- The weighing pan of a microbalance that reads to 1 microgram. It carries one round filter, 47 mm across and up to 1.5 g.
- A tray with a bore of 32 mm brings the filter and is lowered round the pan. The tray may stand up to 1.5 mm off centre and must not touch.
- The pan is carried at its centre by a stainless stem: a collar 6 mm across, with a spigot 2 mm across and 0.4 mm high. The joint must never shift.
- Pan and stem together must weigh 0.7 to 1.2 g, the dead load of the weigh cell. The stem takes 0.3 g of it.
- No static charge may stay on the pan, and its weight must not change with humidity.
- Needed: 12 a year.

The tray's bore less 1.5 mm at each side leaves 29 mm. The pan takes 28 of them: it stays clear of the tray and still supports the filter well.

Stainless steel conducts, takes up no moisture and can be welded to the stem. A full disc of 0.5 mm foil would weigh 2.4 g, far too much. Cut as a wheel, with a rim and four spokes 1 mm wide, it weighs 0.59 g. With the stem that makes 0.9 g, in the middle of the band.

A laser cuts the wheel from flat foil in one pass, without tooling. The hub is 6 mm across, like the collar beneath it, and has a 2.1 mm hole for the spigot. The spigot ends 0.1 mm below the pan's top, so the filter lies on the foil alone. After welding the pan is passivated and left bare.

CAD program (FreeCAD, mm):

```python
"""Pan. A rim on four spokes; the filter lies on its top."""

import FreeCAD as App
import Part
from FreeCAD import Vector

PAN_D = 28
PAN_T = 0.5
PAN_WEB = 1
PAN_HUB_D = 6
STEM_D = 2

rim = Part.makeCylinder(PAN_D / 2, PAN_T).cut(
    Part.makeCylinder(PAN_D / 2 - PAN_WEB, PAN_T)
)
spoke = Part.makeBox(
    PAN_D - PAN_WEB, PAN_WEB, PAN_T, Vector(-(PAN_D - PAN_WEB) / 2, -PAN_WEB / 2, 0)
)
spokes = [spoke.rotated(Vector(0, 0, 0), Vector(0, 0, 1), angle) for angle in (0, 90)]
hub = Part.makeCylinder(PAN_HUB_D / 2, PAN_T)

pan = rim.multiFuse(spokes + [hub])
pan = pan.cut(Part.makeCylinder(STEM_D / 2 + 0.05, PAN_T))

result = pan.removeSplitter()
Part.show(result)
```
